A worm on the spindle of our milling machine drives the power feed through this wheel, and the operator engages it by sliding it along its shaft.

The worm is single-start, right-hand, module 1.25, 39 mm pitch diameter and 12 long, in hardened and tempered steel. The shafts cross at 90 degrees, 30.125 apart. The ratio is 17 : 1. Take as datum the point on the wheel's shaft nearest the worm's axis; in mesh, the wheel is centred there. Out of mesh it stands 16 to one side. A fork with 10.2 between its arms moves it. The shaft is drawn hexagon bar, 8 across flats.

The spindle reaches 5,000 rpm. The torque is 0.7 N m at most, limited by a clutch. Oil is wiped onto the worm. Annual need: 300.

Sliding into a worm sideways is the hard part. A fully throated wheel would foul the thread on its way in; a plain helical one would touch it only at a point. So I split the 10 mm face. The half that enters last is throated and bears on a line. The leading half is not: over its last 2.5 mm the teeth fall to 40 percent of their thickness and lose 30 percent of their height, so they find the gaps.

The wheel turns at only 5,000 / 17 = 294 rpm, but the worm's thread rubs along its teeth at π × 39 × 5,000 / 60,000 = 10.2 m/s. Tin bronze such as CuSn12 stands that on a steel worm as long as the oil film holds. Whether oil that is only wiped on is enough at 5,000 rpm and 0.7 N m is still open, and must be tried on a first machine. The blank is turned, the hexagon broached and the teeth milled, since their form changes along the face. Each throated flank is relieved by 0.08.

The hexagon is 8.15 across flats, so the wheel slides on drawn bar. From its corners to the tooth roots 4.4 mm of bronze remains, ample for 0.7 N m.

The part in FreeCAD (millimetres):

```python
"""Take-off wheel. The half that comes into mesh last is throated and bears on a line, 250 to 350 N/mm2 at the clutch's limit. The leading ends of the teeth are pointed."""

import math
import FreeCAD as App
import Part
from FreeCAD import Vector


def polar(r, angle):
    return r * math.cos(math.radians(angle)), r * math.sin(math.radians(angle))


def hexagon(flats, start, end):
    corners = [Vector(*polar(flats / math.sqrt(3), 60 * k), start) for k in range(6)]
    return Part.Face(Part.makePolygon(corners + corners[:1])).extrude(Vector(0, 0, end - start))


PRESSURE = math.radians(20)


def toothed(side, teeth, z, turn=0, other=None):
    """other is the counter-clockwise side of a tooth, if the two differ."""
    edges = []
    for k in range(teeth):
        middle = turn + 360 * k / teeth
        up = [Vector(*polar(r, middle - a), z) for r, a in side]
        down = [Vector(*polar(r, middle + a), z) for r, a in reversed(other or side)]
        onward = Vector(*polar(side[0][0], middle + 360 / teeth - side[0][1]), z)
        edges += [Part.makeLine(up[0], up[1]), Part.Arc(*up[1:]).toShape(), Part.makeLine(up[3], down[0]),
                  Part.Arc(*down[:3]).toShape(), Part.makeLine(down[2], down[3]), Part.makeLine(down[3], onward)]
    return Part.Wire(edges)


class WormSet:
    """A single-start right-hand worm of pitch diameter d, and its helical wheel."""

    def __init__(self, module, teeth, d, face):
        self.module = module
        self.teeth = teeth
        self.d = d
        self.face = face
        self.apart = (module * teeth + d) / 2


THROAT_PLAY = 0.08  # comes off each flank of a throated wheel


def throat_flank(gears, z, side):
    """One side of the tooth that the worm's thread leaves at z from the middle of a throated wheel."""
    module, pitch, reach = gears.module, gears.module * gears.teeth / 2, gears.d / 2 + 1.25 * gears.module
    root, tip = gears.apart - math.sqrt(reach ** 2 - z ** 2), pitch + module

    def room(r, turn):
        toward, along = polar(r, turn)
        depth, helix = math.hypot(gears.apart - toward, z), module / 2 * math.atan2(z, gears.apart - toward)
        gap = math.pi / 4 * module - THROAT_PLAY + (depth - gears.d / 2) * math.tan(PRESSURE)
        return gap + side * (helix + pitch * math.radians(turn) - along) if depth < reach + 0.001 else math.inf

    radii = [root + share * (tip - root) for share in (0, 0.3, 0.65, 1)]
    return [(r, math.degrees(min(room(r, k / 2) for k in range(-80, 81)) / pitch)) for r in radii]


def throat_section(gears, z):
    return toothed(throat_flank(gears, z, -1), gears.teeth, z, other=throat_flank(gears, z, 1))


TAKE_OFF = WormSet(1.25, 17, 39, 10)
HEX_SHAFT = 8
TAKE_OFF_BORE = HEX_SHAFT + 0.15  # the wheel slides on drawn hexagon bar

half, middle, twist = TAKE_OFF.face / 2, throat_flank(TAKE_OFF, 0, 1), math.degrees(2 / (TAKE_OFF.d * TAKE_OFF.teeth))
point = [(r - 0.3 * (r - middle[0][0]), 0.4 * a) for r, a in middle]
sections = [throat_section(TAKE_OFF, k * half / 3) for k in range(-3, 1)]
sections += [toothed(side, TAKE_OFF.teeth, z, twist * z) for side, z in ((middle, half / 2), (point, half))]
wheel = Part.makeLoft(sections, True, True)
wheel = wheel.cut(hexagon(TAKE_OFF_BORE, -half, half))

result = wheel
Part.show(result)
```
